Please design the side wall of a welded steel base with three arms, 120 degrees apart. One wall runs from the tip of one arm to the tip of the next, and three of them close the base. We need 180 a year.

Take the base's centre as datum. The wall's outer face lies 216 mm out, under the edge of the top plate. At 230.1 mm either side of its middle, the plate's edge turns 30 degrees outward and follows the arm. The arm's top ends 472 mm from the centre and its bottom 493 mm, with a sloping end plate between. The top plate's underside is 43.94 mm above the foot plates, and the wall is welded to both. The foot plates reach only 95 mm inward from the arms' tips; between them the wall's lower edge is free. The plate's inner corners have a 5 mm radius.

A foot can push up with 1.5 kN at the arm's tip. The base stands indoors, and hands reach its edges when it is lifted.

The wall closes the base and also stiffens the arms, so I make it one strip with two 30-degree bends. Three separate plates would need two more upright welds at the corners where the arms begin.

It is laser cut from 4.76 mm S235, which welds readily to the other plates. An arm stands on two walls. From the tip to the arm's root the lever is 493 - 307 = 186 mm, so the moment is 1,500 x 0.186 = 279 N m. Two walls of 4.76 x 43.94 mm have a section modulus of 3,063 mm³ together, which gives 91 MPa even without help from the top plate.

The bends have a 5 mm radius on the outer face, to follow the top plate's corners. The flat between them is 458 mm long. Each wing is 21 mm longer at the bottom than at the top, so its end lies along the sloping end plate. The end edges are broken by 0.3 mm for hands. So are the two long lower edges, along their whole length: about 640 mm of them lies free between the foot plates, where hands take hold, and a plain laser-cut edge would be sharp there.

CAD program (CadQuery, mm):

```python
"""Skirt. Side wall of the base from one arm's tip to the next: x along it, y up, the outer face at z = 0."""

from math import cos, radians, sin, tan
import cadquery as cq

COS30 = cos(radians(30))
EDGE_BREAK = 0.3  # on the edges of the wall's two ends, and on its two long lower edges
DECK_TOP, DECK_T, FOOT_T, SKIRT_T = 63, 9.53, 9.53, 4.76
SKIRT_H, SKIRT_R, SKIRT_BEND = DECK_TOP - DECK_T - FOOT_T, 5, 30
BASE_SIDE, ARM_HALF, ARM_END, ARM_TIP = 216, 72, 472, 493
ARM_ROOT = 2 * (BASE_SIDE - ARM_HALF * COS30)
SKIRT_SETBACK = SKIRT_R * tan(radians(SKIRT_BEND / 2))
SKIRT_MIDDLE = ARM_ROOT * COS30 - ARM_HALF / 2 - SKIRT_SETBACK  # half of the flat between the bends
SKIRT_WING = ARM_END - ARM_ROOT - SKIRT_SETBACK, ARM_TIP - ARM_ROOT - SKIRT_SETBACK  # along the top and the bottom edge

bend_cos, bend_sin = cos(radians(SKIRT_BEND)), sin(radians(SKIRT_BEND))
middle = cq.Workplane("XY", origin=(0, 0, -SKIRT_T)).box(SKIRT_MIDDLE, SKIRT_H, SKIRT_T, centered=False)
bend = (
    cq.Workplane("YZ", origin=(SKIRT_MIDDLE, 0, 0))
    .polyline([(0, -SKIRT_T), (SKIRT_H, -SKIRT_T), (SKIRT_H, 0), (0, 0)])
    .close()
    .revolve(SKIRT_BEND, (0, SKIRT_R), (-1, SKIRT_R))
)
wing = (
    cq.Workplane(
        cq.Plane(
            origin=(SKIRT_MIDDLE + SKIRT_R * bend_sin, 0, SKIRT_R * (1 - bend_cos)),
            xDir=(bend_cos, 0, bend_sin),
            normal=(-bend_sin, 0, bend_cos),
        )
    )
    .polyline([(0, 0), (SKIRT_WING[1], 0), (SKIRT_WING[0], SKIRT_H), (0, SKIRT_H)])
    .close()
    .extrude(-SKIRT_T)
)
skirt = middle.union(bend).union(wing)

lower = skirt.edges("<Y exc (<X or >X)")  # without the short edges in the middle and at the end
skirt = skirt.faces(">X").edges().add(lower).chamfer(EDGE_BREAK)

result = skirt.mirror("YZ", union=True)
```
